- Job: carries two swinging plate holders round on a centrifuge shaft at 3,000 rpm.
- Datum: spin axis and base of the shaft's cone.
- Shaft: cone 26 mm at its base, taper 2 in 5 on diameter, 20 mm tall; 6 mm cross pin, 32 mm long, centred 3 mm up.
- Tie-down screw: M10, head 15.5 mm across and 12 high, bearing 30 mm up; turned with a key from above.
- Four pivot pins: axes 29 mm up and 85 mm either side of the spin axis; 10 mm shanks, 16 long, pressed outward; 13 mm collars seat on faces 151 mm apart, with 0.5 mm fillets.
- Holders sweep up to 54 mm from their pivot axis toward the centre, when pushed inward by hand.
- Load: 3.6 kN outward per pin, 71 mm from the midplane; 1.44 times that at overspeed.
- Bowl 340 mm across; mass 1.5 kg at most.
- Wet cleaning, autoclave at 121 °C.
- 400 a year; no special dies.

The pins pull in opposite pairs, so an H with its arms in line cancels the load inside one piece. The mass limit rules out steel. I mill 7075-T6 plate from both faces, then bore the cone on a lathe. The neck is turned there too, since the foot overhangs it by 10.5 mm at each end and hides it from the mill.

The bridge is 56 mm wide, inside the 62 mm that the holders leave. Each arm is 19.5 × 24 mm. At the pin hole, 14 mm of height remains, and bending plus tension reach about 73 MPa against a yield near 440 in plate this thick. The bays have 8.5 mm corners for the cutter.

The cone is 22 mm deep, so the 20 mm shaft cannot bottom. Above it an 8 mm web with an 11 mm hole forms the screw's shoulder, and a 16 mm bore sinks the head. A slot 6.2 mm wide and 7 deep takes the cross pin. The pin holes are honed in line, with 0.5 mm chamfers to clear the collar fillets. The fits are masked before anodising.

The part in CadQuery (millimetres):

```python
"""Rotor yoke. z = 0 is at the pin axes, 29 mm above the base of the shaft's cone."""

import cadquery as cq

PIVOT_R = 85
YOKE_D, YOKE_W, YOKE_T = 255, 190, 24
BRIDGE_W, BAY_W, BAY_R = 56, 151, 8.5
CORNER_R, TIP_R, EDGE_R = 3, 2, 1.5
BOSS_D, BOSS_H, BOSS_BORE = 28, 8, 16
NECK_D, NECK_H = 58, 11.5
FOOT_D, FOOT_H = 79, 5.5
CHAMFER = 0.5
CONE_D, CONE_L, CONE_TAPER = 26, 22, 0.4       # self-releasing seat for the centrifuge's shaft
SLOT_L, SLOT_W, SLOT_DEPTH = 40, 6.2, 7        # takes the shaft's ISO 2338 6 mm drive pin, so no slip undoes the screw
WEB_T, WEB_HOLE = 8, 11                        # shoulder under the tie-down screw
BOSS_Z = YOKE_T / 2 + BOSS_H
FOOT_Z = -YOKE_T / 2 - NECK_H - FOOT_H
SHOULDER_Z = FOOT_Z + CONE_L + WEB_T
PIN_HOLE = 10
COLLAR_R = 0.5


def blank_outline(height):
    """The yoke's plan before its bays are cut: a disc with two flats."""
    return (
        cq.Workplane("XY")
        .cylinder(height, YOKE_D / 2)
        .intersect(cq.Workplane("XY").box(2 * YOKE_D, YOKE_W, 2 * height))
        .edges(">Y or <Y").edges("|Z").fillet(CORNER_R)
    )


def yoke_outline(height):
    bay = (
        cq.Workplane("XY")
        .box(YOKE_D, BAY_W, 2 * height, centered=(False, True, True))
        .edges("|Z").fillet(BAY_R)
        .translate((BRIDGE_W / 2, 0, 0))
    )
    return (
        blank_outline(height)
        .cut(bay)
        .cut(bay.rotate((0, 0, 0), (0, 0, 1), 180))
        .edges("|Z").edges(">X or <X").fillet(TIP_R)
    )


yoke = (
    blank_outline(YOKE_T)
    .faces("<Z").edges().fillet(EDGE_R)
    .intersect(yoke_outline(2 * YOKE_T))
    .faces(">Z").edges().fillet(EDGE_R)
)

# hub: foot and neck, flush with the sides of the bridge
for diameter, height in (FOOT_D, FOOT_H), (NECK_D, FOOT_H + NECK_H):
    yoke = yoke.union(
        cq.Workplane("XY", origin=(0, 0, FOOT_Z))
        .circle(diameter / 2)
        .extrude(height)
        .intersect(cq.Workplane("XY").box(BRIDGE_W, BAY_W, YOKE_D))
    )

boss = cq.Workplane("XY", origin=(0, 0, YOKE_T / 2)).circle(BOSS_D / 2).extrude(BOSS_H)
yoke = (
    yoke.union(boss)
    .faces(">Z").workplane(origin=(0, 0, BOSS_Z))
    .cboreHole(WEB_HOLE, BOSS_BORE, BOSS_Z - SHOULDER_Z)
    .faces(">Z").edges().chamfer(CHAMFER)
)

seat = cq.Solid.makeCone(
    CONE_D / 2, (CONE_D - CONE_L * CONE_TAPER) / 2, CONE_L, pnt=cq.Vector(0, 0, FOOT_Z)
)
yoke = (
    yoke.cut(cq.Workplane(obj=seat))
    .faces("<Z").edges(cq.selectors.RadiusNthSelector(0)).chamfer(CHAMFER)
)

slot = (
    cq.Workplane("XY", origin=(0, 0, FOOT_Z))
    .slot2D(SLOT_L, SLOT_W, 90)
    .extrude(SLOT_DEPTH)
)
pins = cq.Workplane("XZ").rarray(2 * PIVOT_R, 1, 2, 1).cylinder(YOKE_D, PIN_HOLE / 2)
yoke = yoke.cut(slot).cut(pins)

# the pin holes' mouths in the bays
mouths = yoke.edges("%CIRCLE").filter(lambda e: abs(abs(e.Center().y) - BAY_W / 2) < 1e-3)
result = mouths.chamfer(COLLAR_R)
```
